Beside each drive wheel of a serving robot, a cover plate holds the skirt's side panel to the chassis, so 2,000 are needed a year. Measured outward from the face of a chassis strap, the panel's outer face lies at 8 mm, and the floor of a recess in it at 6.8 mm. The recess is 130 × 98 mm, and inside it the panel is open over 116 × 84 mm. The strap is 60 mm wide behind the plate and has two M4 nuts, 25 mm above and below the centre; the tyre turns 11 mm behind its face, so screws may reach no more than about 6 mm past that face. Shoes kick the plate, and the strap must take that load, up to about 400 N. Guests see the outside.

The plate has to press on the panel's recess and still stand on the strap 6.8 mm deeper, so it is a shallow dish with a flange. The flange, 128 × 96 mm, leaves 1 mm round it in the recess and laps the panel's opening by 6 mm. The dish reaches down to the strap. Its floor, 105 mm wide, lies flat on the strap's 60 mm, so a kick in the middle goes straight into the metal and not through the panel's edge. Toward either end a kick bends the dish over the strap's edge, and the panel takes a share. There 400 N on the flange's end, 34 mm past the strap, is 13.6 N m; on the dish's section modulus of about 300 mm³ that makes up to 45 MPa. The plate is drawn in ABS, which yields at about 40 MPa, so a hard kick can leave it bent. It must be moulded in PC-ABS instead, which yields at about 55 MPa.

Either plastic is injection moulded, with 2.5 mm walls, 2.8 mm in the dish's sides. The dish's sides slope, which lets it leave the tool and find the opening. With a 2.5 mm floor under the heads, M4 × 8 screws end 5.5 mm behind the strap's face, clear of the tyre.

The flange's edge is bevelled and stands only 1.3 mm proud of the panel. The dish has a raised square field with a line across it, cut away round both screws so that their heads bear on the floor. The plate is symmetrical from left to right and fits either side of the robot.

The model, in FreeCAD:

```python
"""Side plate. The flange's underside is z = 0, on the recess's floor, 6.8 outward from the strap's face; z points outward and y up."""

import FreeCAD as App
import Part
from FreeCAD import Vector
from math import cos, radians, sin

COVER_WALL = 2.5
CLEAR = {3: 3.4, 4: 4.5, 5: 5.5, 6: 6.6, 8: 9}  # clearance holes, ISO 273 medium
INSIDE_R = COVER_WALL / 2  # where two walls of a moulding meet
HALF = 246
SIDE_PLATE_W = 128
SIDE_PLATE_H = 96
SIDE_PLATE_SUNK = 1.2
SIDE_SCREWS = (-25, 25)
SIDE_STRAP_X = 238
SIDE_PLATE_FLOOR = SIDE_STRAP_X - HALF + SIDE_PLATE_SUNK


def oblong(w, h, r, z):
    """A rectangle with round corners, at that height."""
    corners = []
    for k, (i, j) in enumerate(((1, -1), (1, 1), (-1, 1), (-1, -1))):
        centre = Vector(i * (w / 2 - r), j * (h / 2 - r), z)
        angles = [radians(90 * (k - 1) + turn) for turn in (0, 45, 90)]
        corners.append([centre + Vector(r * cos(a), r * sin(a), 0) for a in angles])
    edges = []
    for k, corner in enumerate(corners):
        edges.append(Part.Arc(*corner).toShape())
        edges.append(Part.LineSegment(corner[2], corners[(k + 1) % 4][0]).toShape())
    return Part.Wire(edges)


def sections(w, h, r, rows):
    """The outline at each (height, inset), for a drafted loft."""
    return [oblong(w - 2 * by, h - 2 * by, r - by, z) for z, by in rows]


def level(edges, z):
    """The edges that lie flat at that height."""
    return [e for e in edges if all(abs(v.Z - z) < 0.01 for v in e.Vertexes)]


plan, floor = (SIDE_PLATE_W, SIDE_PLATE_H, 12), SIDE_PLATE_FLOOR
inside = floor + COVER_WALL

flange = Part.makeLoft(sections(*plan, [(0, 0), (1.6, 0.1), (COVER_WALL, 1.2)]), True, True)
tub = Part.makeLoft(sections(*plan, [(floor, 11.3), (0, 6.7)]), True, True)
plate = flange.fuse(tub).removeSplitter()

# The edges round the tub, on the flange's underside
roots = [
    e for e in level(plate.Edges, 0)
    if abs(e.CenterOfMass.x) < SIDE_PLATE_W / 2 - 5 and abs(e.CenterOfMass.y) < SIDE_PLATE_H / 2 - 5
]
plate = plate.makeFillet(INSIDE_R, roots)

# A drafted loft with its edge at the bottom rounded
dish = sections(SIDE_PLATE_W, SIDE_PLATE_H, 14.5, [(inside, 13)]) + sections(*plan, [(COVER_WALL, 8.4)])
room = Part.makeLoft(dish, True, True)
room = room.makeFillet(INSIDE_R, level(room.Edges, inside))
plate = plate.cut(room)

field = Part.makeLoft(sections(66, 66, 6, [(inside, 0), (inside + 0.6, 0.6)]), True, True)  # raised field
plate = plate.fuse(field).removeSplitter()

# and the line across it
line = Part.Face(Part.makePolygon([
    Vector(-35, 15 - 0.4, inside + 0.1),
    Vector(-35, 15 + 0.4, inside + 0.1),
    Vector(-35, 15 + 0.6, inside + 0.7),
    Vector(-35, 15 - 0.6, inside + 0.7),
    Vector(-35, 15 - 0.4, inside + 0.1),
])).extrude(Vector(70, 0, 0))
plate = plate.cut(line)

for y in SIDE_SCREWS:
    plate = plate.cut(Part.makeCone(11 / 2, 12 / 2, 0.6, Vector(0, y, inside)))
    plate = plate.cut(Part.makeCylinder(CLEAR[4] / 2, 1 - floor, Vector(0, y, floor - 1)))

result = plate.removeSplitter()
Part.show(result)
```
